Front half of the case for a robot's controller. It must hold the circuit board down and leave every socket reachable.

Datum: the middle of the case's back, heights outward. The base is 143 x 103 mm and its rim ends at height 5; a lip of 138.8 x 98.8 mm rises inside the cover to 6.5 and locates it. The board's face is at 12, with M3 screws through case and board at (±64, ±44). A processor module, 80 x 56 mm and centred at (0, 21), reaches height 26.8. Its ports come out through a separate plate, 84 x 21 mm, in the upper side wall.

Sockets:
- power at (-58, 32.5), to height 22
- four motor at x -62.5, to 21.4, and four encoder at x -53, to 18; both at y 23, 5, -13 and -31
- servo row, 60 mm long, at (0, -43), to 20.5
- ten sensor, each 4.5 x 9.9 mm, at x 54 and 63, 11 mm apart from y 13 to -31, to 18

A lamp and a button sit at (62, 33) and (62, 25). Expect knocks. 3,000 a year.

The heights inside differ, so the cover has three levels. The main ledge is at 18, flush with the signal sockets, so their plugs go fully home and the taller sockets stand proud. Only the module needs more, and a crown 96 mm wide rises over it to 32.5. With a 2 mm wall that leaves 3.7 mm above the module. That room is for knocks: the roof spans about 92 x 85 mm, and under a crown 3 mm lower the gap would be 0.7 mm, which 15 to 30 N on the roof's middle, less than a firm thumb, would close. The gap of 3.7 mm closes only at about 80 N or more.

The four corners are sunk to 14. Their undersides then lie at 12, exactly on the board, so the case screws clamp the board as well and it needs no screws of its own.

Each window is 0.5 mm larger than its plug or socket all round. The sensor sockets stand so close that only 0.1 mm would remain between windows, so each column shares one long window.

I mould it in ABS, which is tough enough for knocks. All windows, and the notch for the port plate, open along the mould's pull, so no slides are needed. The outer walls have 1 degree of draft.

The part in CadQuery (millimetres):

```python
"""Controller cover. Its sunk corners press the board onto the base's bosses."""

import math

import cadquery as cq

RAIL = 15
DRAFT = 0.6
PANEL_HOLE = 3.4
HUB_HOLES = (64, 44)
HUB_W, HUB_H, HUB_CORNER, HUB_WALL = 143, 103, 5, 2
HUB_SEAM = 5
HUB_LEDGE = 18
HUB_TOP = 32.5  # knocks bend the roof, so it keeps 3.7 clear of the processor module
HUB_DRAFT = 1
RECESS, RECESS_Z = (59, 39), 14  # the corners are sunk for the screws
CROWN_W, CROWN_Y, CROWN_EDGE, CROWN_CUT = 96, (-37.5, HUB_H / 2), 2, 4
PLATE_W = 84
PLATE_H = 21
SOCKETS = {"Motor": (8.5, 7.9, 9.4), "Encoder": (4.5, 9.9, 6), "Power": (10.2, 5.2, 10), "Servo": (9, 3.9, 8.5)}  # JST VH, JST PH, XT30, 2.54 header
PLUGS = {"Motor": (10.5, 7.9, 7.1), "Encoder": (4.5, 9.8, 2), "Power": (10.2, 5.2, 7), "Servo": (7.6, 2.5, 7)}  # what stands over the socket; a latch lies toward -x
WINDOW_PLAY = 0.5
PORT_ROWS = (23, 5, -13, -31)
POWER_SOCKET, SERVO_HEADER, SERVO_PORTS, HEADER_PITCH = (-58, 32.5), (0, -43), 6, 2.54
MOTOR_SOCKETS = [(-62.5, y) for y in PORT_ROWS]
ENCODER_SOCKETS = [(-53, y) for y in PORT_ROWS]
SENSOR_COLUMNS, SENSOR_ROWS = (54, 63), (13, 2, -9, -20, -31)
LAMP, BUTTON, LAMP_WINDOW = (62, 33), (62, 25), 4


def both_ways(a, b):
    return [(i * a, k * b) for i in (-1, 1) for k in (-1, 1)]


SERVO_PINS = [(k - (SERVO_PORTS - 1) / 2) * 4 * HEADER_PITCH for k in range(SERVO_PORTS)]
HEADER_SIZE = (2 * SERVO_PINS[-1] + SOCKETS["Servo"][0], *SOCKETS["Servo"][1:])
LATCH_OFF = (SOCKETS["Motor"][0] - PLUGS["Motor"][0]) / 2
WINDOWS = [(POWER_SOCKET, PLUGS["Power"]), (SERVO_HEADER, HEADER_SIZE), *[((x + LATCH_OFF, y), PLUGS["Motor"]) for x, y in MOTOR_SOCKETS],
           *[(p, SOCKETS["Encoder"]) for p in ENCODER_SOCKETS],
           *[((x, SENSOR_ROWS[2]), (SOCKETS["Encoder"][0], SENSOR_ROWS[0] - SENSOR_ROWS[-1] + SOCKETS["Encoder"][1])) for x in SENSOR_COLUMNS]]


def rounded_rect(w, h, r):
    return cq.Sketch().rect(w, h).vertices().fillet(r)


def make_cover_skin(wall=0):
    """The cover's outside as a solid, or the room that lies one wall inside it."""
    crown = (
        cq.Sketch()
        .rect(CROWN_W - 2 * wall, CROWN_Y[1] - CROWN_Y[0] - 2 * wall)
        .vertices()
        .chamfer(CROWN_CUT - 0.6 * wall)
    )
    skin = (
        cq.Workplane("XY", origin=(0, sum(CROWN_Y) / 2, HUB_SEAM))
        .placeSketch(crown)
        .extrude(HUB_TOP - HUB_SEAM - wall, taper=HUB_DRAFT)
        .faces(">Z")
        .edges()
        .chamfer(CROWN_EDGE - 0.6 * wall)
    )
    ledge = (
        cq.Workplane("XY", origin=(0, 0, HUB_SEAM))
        .placeSketch(rounded_rect(HUB_W - 2 * wall, HUB_H - 2 * wall, HUB_CORNER - wall))
        .extrude(HUB_LEDGE - HUB_SEAM - wall, taper=HUB_DRAFT)
    )
    skin = skin.union(ledge)

    depth = HUB_LEDGE - RECESS_Z
    spread = depth * math.tan(math.radians(HUB_DRAFT))
    side, corner = 2 * (RAIL + wall), HUB_WALL + wall
    recess = (
        cq.Workplane("XY", origin=(0, 0, RECESS_Z - wall))
        .placeSketch(
            rounded_rect(side, side, corner),
            rounded_rect(side + 2 * spread, side + 2 * spread, corner + spread).moved(cq.Location(cq.Vector(0, 0, depth))),
        )
        .loft()
    )
    for x, y in both_ways(RECESS[0] + RAIL, RECESS[1] + RAIL):
        skin = skin.cut(recess.translate((x, y, 0)))
    return skin


cover = make_cover_skin().cut(make_cover_skin(HUB_WALL))
cover = cover.cut(cq.Workplane("XY").pushPoints(both_ways(*HUB_HOLES)).circle(PANEL_HOLE / 2).extrude(HUB_TOP))
for (x, y), (w, h, *_) in WINDOWS:
    window = cq.Workplane("XY", origin=(x, y, HUB_LEDGE - HUB_WALL)).rect(w + 2 * WINDOW_PLAY, h + 2 * WINDOW_PLAY).extrude(HUB_WALL)
    cover = cover.cut(window)
cover = cover.cut(cq.Workplane("XY").pushPoints([LAMP, BUTTON]).circle(LAMP_WINDOW / 2).extrude(HUB_TOP))

# the notch for the port plate
notch_h = PLATE_H + 0.2
notch_spread = 2 * notch_h * math.tan(math.radians(DRAFT))
notch = (
    cq.Workplane("XY", origin=(0, HUB_H / 2, HUB_SEAM))
    .rect(PLATE_W + 0.3 + notch_spread, 4 * HUB_WALL + notch_spread)
    .extrude(notch_h, taper=DRAFT)
)
cover = cover.cut(notch)

result = cover
```
